Two upright side plates of a competition robot stand 576 mm apart and need a tie across the top, which also carries equipment shelves. Each plate offers one 6.6 mm hole for an M6 screw, 12.5 mm below the shelves' underside. Taking the robot's centreline as datum, the shelves and a battery strap fasten down with M5 at 166 and 268 mm to either side, and students will want to move those points as the equipment changes. The 5.8 kg battery pulls up on one strap point with about 140 N when the robot rebounds at 5 g, half of the total. One is needed a year.

Fastening points that may move call for a slot rather than drilled holes. A 25 mm slotted profile in 6063-T6 has one in every face, and its centre lies 12.5 mm below its top, exactly where the plates' screws come in. The shelves therefore sit flat on it.

The shop only saws it to 576 mm and taps it. The profile's central hole is 5 mm, the core size for M6, so each end is tapped 16 mm deep without drilling. Sliding nuts and studs enter the top slot from the open ends before the side plates close them off.

The battery's 140 N acts only 20 mm from one end, so it bends the rail by less than 3 N m. The two end screws pull the plates against square-cut faces, and the sawn length sets the distance between them.

The part in CadQuery (millimetres):

```python
"""Long rail; z runs along it from one sawn end, so the robot's centreline lies at z = 288."""

import cadquery as cq

PLATE = 6
PITCH = {4: 0.7, 5: 0.8, 6: 1, 8: 1.25}
TAP_DEPTH = 16
HALF_W = 362
TRACK_GAP = 62
OUTER = HALF_W - PLATE  # inboard face of the outer plate
INNER = OUTER - TRACK_GAP - PLATE  # inboard face of the inner plate
RAIL = 25


def rail_outline():
    """25 mm slotted profile, as corner points."""
    h = RAIL / 2
    side = [(h, -h), (h, -3.2), (h - 2, -3.2), (h - 2, -7), (h - 4, -7), (4.5, -3), (4.5, 3), (h - 4, 7), (h - 2, 7), (h - 2, 3.2), (h, 3.2)]
    return [p for a, b in ((1, 0), (0, 1), (-1, 0), (0, -1)) for p in [(a * u - b * v, b * u + a * v) for u, v in side]]


length = 2 * INNER

profile = (
    cq.Workplane("XY")
    .polyline(rail_outline())
    .close()
    .moveTo(0, 0)
    .circle((6 - PITCH[6]) / 2)
    .extrude(length)
    .faces("<Z")
    .workplane(origin=(0, 0, 0))
    .hole(6, TAP_DEPTH)  # M6
    .faces(">Z")
    .workplane(origin=(0, 0, length))
    .hole(6, TAP_DEPTH)
)

result = profile
```
